Between the shoulder and the elbow of a robot arm for 5 kg, this part is the long link. Its neighbours are two aluminium collars whose shoulders face each other 265 mm apart. From each shoulder a spigot, 83.1 mm across and 36 long, points inward, with six radial M3 threads 10 mm from the shoulder. The joints drive the link with up to 150 N m, in bending or in twist, and a joint's brake that drops at speed loads it with up to 277 N m before it slips. Holding the stretched arm puts up to 100 N m on it, under which the link may add 0.5 mm of sag at a tool 700 mm beyond its middle. A harness runs inside, and people may touch the outside, so no screw head may stand out. The arm works indoors, and 30 are built a year.

Stiffness decides, and a wide thin tube gives most of it for its mass. Stock tube of aluminium 6061-T6, 88.9 x 3.2 mm, needs only a light cut inside to go over the spigots. Under 100 N m it bends by 100 000 x 265 / (69 000 x 792 000) = 0.49 mrad, so 0.34 mm at the tool. It weighs 0.6 kg.

Drawn tube isn't round enough for a bonded joint. Both ends are therefore bored to 83.2 mm over 37 mm, which leaves a 2.85 mm wall and 0.05 mm for the adhesive. Bending loads the bond more than twist does: 277 000 / (π x 41.5² x 36) = 1.4 MPa when a brake slips at 277 N m. Bending stress in the bored wall is then about 17 MPa.

Six countersunk M3 screws at each end hold the joint while it cures and back it up afterwards. Their heads sit 0.2 mm below the surface. The tube is faced to 265 mm, so the collars' shoulders set the arm's length, and then anodised.

The model, in CadQuery:

```python
"""Upper arm tube."""

import cadquery as cq

CLEAR = 3.4  # M3
SUNK_HEAD = 2.24  # ISO 10642 head over thread diameter
UPPER_ARM = 425
REACH = 72
UPPER_TUBE = 88.9
TUBE_WALL = 3.2
SEAT_WALL = 2.85
COLLAR = 8
TUBE_LAP = 36
TUBE_SCREWS = 6
TUBE_SCREW_Z = 10
UPPER_TUBE_LEN = UPPER_ARM - 2 * (REACH + COLLAR)

d = UPPER_TUBE
length = UPPER_TUBE_LEN
seat, bore, depth = d / 2 - SEAT_WALL, d / 2 - TUBE_WALL, TUBE_LAP + 1
chamfer = 0.5

# Half section: radius, z
tube = (
    cq.Workplane("XZ")
    .polyline([
        (d / 2, 0),
        (d / 2, length),
        (seat + chamfer, length),
        (seat, length - chamfer),
        (seat, length - depth),
        (bore, length - depth),
        (bore, depth),
        (seat, depth),
        (seat, chamfer),
        (seat + chamfer, 0),
    ])
    .close()
    .revolve(360, (0, 0), (0, 1))
)

# Countersunk screw hole, running in along -x from its mouth at the origin
r = CLEAR / 2
sink = SUNK_HEAD * 3 / 2
screw_hole = (
    cq.Workplane("XY")
    .polyline([
        (0.5, 0),
        (0.5, sink + 0.5),
        (r - sink, r),
        (-SEAT_WALL - 0.3, r),
        (-SEAT_WALL - 0.3, 0),
    ])
    .close()
    .revolve(360, (0, 0), (1, 0))
    .val()
)

result = tube
for z in (TUBE_SCREW_Z, length - TUBE_SCREW_Z):
    holes = (
        cq.Workplane("XY", origin=(0, 0, z))
        .polarArray((d - 0.4) / 2, 180 / TUBE_SCREWS, 360, TUBE_SCREWS)
        .eachpoint(lambda loc: screw_hole.moved(loc), useLocalCoordinates=True)
    )
    result = result.cut(holes)
```
